In a robot's spring balancer a rod is pulled out of a barrel against three nested coil springs. This part sits on the rod's inner end and squeezes the springs.

Measured from the rod's shoulder, which is 60 mm across:

- the rod has an M36 × 2 thread from 6 to 40 mm behind the shoulder, and an 18 mm high lock nut must fit on it behind this part;
- at rest the barrel's lid is 23 mm behind the shoulder, with a 120 mm opening for the nut;
- the springs press from the shoulder's side. Outside diameter and wire are 326 and 26 mm, 260 and 22 mm, 202 and 18 mm.

The springs must stay centred and never touch one another. Together they press with 16 kN at rest and 36 kN at the end of a 215 mm stroke. The barrel is 336 mm inside; the rod is guided elsewhere. Yearly need: 1,500.

Between shoulder and lid there are 23 mm, so the part is a flat disc 20 mm thick and keeps 3 mm clear. It is cut by laser from S355 plate, then tapped and milled, which needs no forging or casting tool.

At 326 mm across it is as wide as the outer spring and leaves 5 mm to the barrel all round. It doesn't guide the rod and mustn't rub.

Each spring gets a track 8 mm deep with 1 mm of play beside the wire. Ribs of 5 mm between the tracks keep the coils apart; the outermost track is open at the rim. The plate is 12 mm thick under the tracks and keeps its full 20 mm inside a radius of 82 mm, where the bending from all three springs adds up toward the rod.

The M36 × 2 thread runs right through. The disc is screwed up against the rod's shoulder, and the nut behind it locks it and shares the 36 kN. Blackening is enough inside a closed barrel.

CAD program (build123d, mm):

```python
"""Piston."""

import math
from collections import namedtuple
from build123d import *

SUB = Mode.SUBTRACT
CENTRE = [(0, 0)]


def polar(r, angle, centre=(0, 0)):
    return centre[0] + r * math.cos(math.radians(angle)), centre[1] + r * math.sin(math.radians(angle))


def disc(d, centre=(0, 0)):
    return [(*centre, d / 2)]


def grown(outline, by):
    return [(u, v, r + by) for u, v, r in outline]


def point(way, level, spot=(0, 0)):
    u, v = spot
    return Vector({"X": (level, u, v), "Y": (u, level, v), "Z": (u, v, level)}[way[-1]])


def normal(way):
    return point(way, -1 if way[0] == "-" else 1)


def at(way, level, spot=(0, 0), turn=0):
    """A place on a face, with z pointing out of it."""
    return Location(Plane(point(way, level, spot), x_dir=point(way, 0, (1, 0)), z_dir=normal(way))) * Rot(0, 0, turn)


def arcs(outline):
    """Start, middle and end of the arc at each corner of an outline."""
    leave = [math.degrees(math.atan2(b[1] - a[1], b[0] - a[0]) - math.acos((a[2] - b[2]) / math.dist(a[:2], b[:2])))
             for a, b in zip(outline, outline[1:] + outline[:1])]
    out = []
    for (u, v, r), first, last in zip(outline, leave[-1:] + leave, leave):
        sweep = (last - first) % 360 if r > 0 else -((first - last) % 360)
        out.append([polar(r, first + sweep * f, (u, v)) for f in (0, 0.5, 1)])
    return out


def edges_of(way, level, outline):
    if len(outline) == 1:
        return [Edge.make_circle(outline[0][2], Plane(at(way[-1], level, outline[0][:2])))]
    bends = [[point(way, level, spot) for spot in arc] for arc in arcs(outline)]
    return [e for a, b in zip(bends, bends[1:] + bends[:1]) for e in (Edge.make_three_point_arc(*a), Edge.make_line(a[2], b[0]))]


Cut = namedtuple("Cut", "kind way level spots d depth")
LEAD_IN = 0.8
EDGE_BREAK = 0.35  # on cut edges that a hand meets
G_EIGHTH, G_QUARTER, G_HALF, G_ONE = 9.73, 13.16, 20.96, 33.25  # ISO 228 pipe threads
PITCH = {3: 0.5, 4: 0.7, 5: 0.8, 6: 1, 8: 1.25, 10: 1.5, 12: 1.75, 16: 2, 20: 1.5, 36: 2, 60: 2, G_EIGHTH: 0.907, G_QUARTER: 1.337, G_HALF: 1.814, G_ONE: 2.309}


def tap_drill(d):
    return round(d - PITCH[d] + 0.001, 1)


SPRINGS = {"outer": (326, 26, 4.5), "middle": (260, 22, 5.75), "inner": (202, 18, 7.5)}
SPRING_TRACKS, TRACK_DEPTH = [(d / 2 - wire - 1, d / 2 + 1) for d, wire, _ in SPRINGS.values()], 8  # each has its own at both ends
ROD_THREAD = 36
PISTON, PISTON_THICK = disc(326), 20
PISTON_CUTS = {"rod thread": Cut("tap", "+Z", 0, CENTRE, ROD_THREAD, PISTON_THICK + 4), "spring tracks": Cut("ring", "+Z", -TRACK_DEPTH, SPRING_TRACKS, 0, TRACK_DEPTH)}


def sketch(way, level, outline):
    return Face(Wire(edges_of(way, level, outline)))


def polygon(points, radii=None):
    face = Face(Wire.make_polygon(points))
    for spot, r in zip(points, radii or []):
        if r:
            face = face.fillet_2d(r, [face.vertices().sort_by_distance(spot)[0]])
    return face


def pad(axis, start, end, outline, draft=0, mode=Mode.ADD):
    """An outline extruded along an axis; with draft it narrows toward its end."""
    if draft:
        narrow = grown(outline, -abs(end - start) * math.tan(math.radians(draft)))
        loft([sketch(axis, start, outline), sketch(axis, end, narrow)], ruled=True, mode=mode)
    else:
        extrude(sketch(axis, start, outline), end - start, dir=normal(axis), mode=mode)


def cutters(cut):
    """What a cut takes away."""
    if cut.kind in ("face", "pocket"):
        return [Solid.extrude(sketch(cut.way, cut.level, cut.spots), normal(cut.way) * (cut.depth + 1))]
    if cut.kind == "cord":
        outer, inner = (sketch(cut.way, cut.level, grown(cut.spots, side * cut.d / 2)) for side in (1, -1))
        return [Solid.extrude((outer - inner).face(), -normal(cut.way) * cut.depth)]
    if cut.kind == "ring":
        return [at(cut.way, cut.level) * (Solid.make_cylinder(outer, cut.depth + 1) - Solid.make_cylinder(inner, cut.depth + 1)) for inner, outer in cut.spots]
    r, deep = cut.d / 2, cut.depth
    if cut.kind == "stub":
        profile = [(r, 0), (r + 20.3, 0), (r + 20.3, deep), (r - LEAD_IN, deep), (r, deep - LEAD_IN)]
    elif cut.kind == "tap":
        core, drilled = tap_drill(cut.d) / 2, deep + 2 * PITCH[cut.d]
        profile = [(0, 0), (r, 0), (r, -deep), (core, -deep), (core, -drilled), (0, -drilled)]
    elif cut.kind == "bore":
        profile = [(0, 0), (r + LEAD_IN, 0), (r, -LEAD_IN), (r, -deep), (0, -deep)]
    elif cut.kind == "back":
        profile = [(0, -1), (r + LEAD_IN + 1, -1), (r - 1, LEAD_IN + 1), (0, LEAD_IN + 1)]
    else:
        end = deep if cut.kind == "spot" else -deep
        profile = [(0, 0), (r, 0), (r, end), (0, end)]
    cutter = Solid.revolve(polygon([(x, 0, z) for x, z in profile]), 360, Axis.Z)
    return [at(cut.way, cut.level, spot) * cutter for spot in cut.spots]


def machine(cuts, place=Location()):
    """Faces first, then seats and bores, then holes."""
    for kinds in (("face", "pocket", "ring"), ("spot", "stub", "bore"), ("back", "groove", "cord", "ream", "tap"), ("drill",)):
        if tools := [place * tool for cut in cuts.values() if cut.kind in kinds for tool in cutters(cut)]:
            add(tools, mode=SUB)


def break_edges(way):
    """Chamfer the outline and the windows of the outermost face."""
    face = faces().sort_by(Axis((0, 0, 0), normal(way)))[-1]
    chamfer([edge for wire in face.wires() if wire.length > 150 for edge in wire.edges()], EDGE_BREAK)


axis = "Z"
level = -PISTON_THICK
thick = PISTON_THICK
outline = PISTON
cuts = PISTON_CUTS
brushed = ""

with BuildPart() as piece:
    pad(axis, level, level + thick, outline)
    machine(cuts)
    for side in brushed:
        break_edges(side + axis)

result = piece.part
```
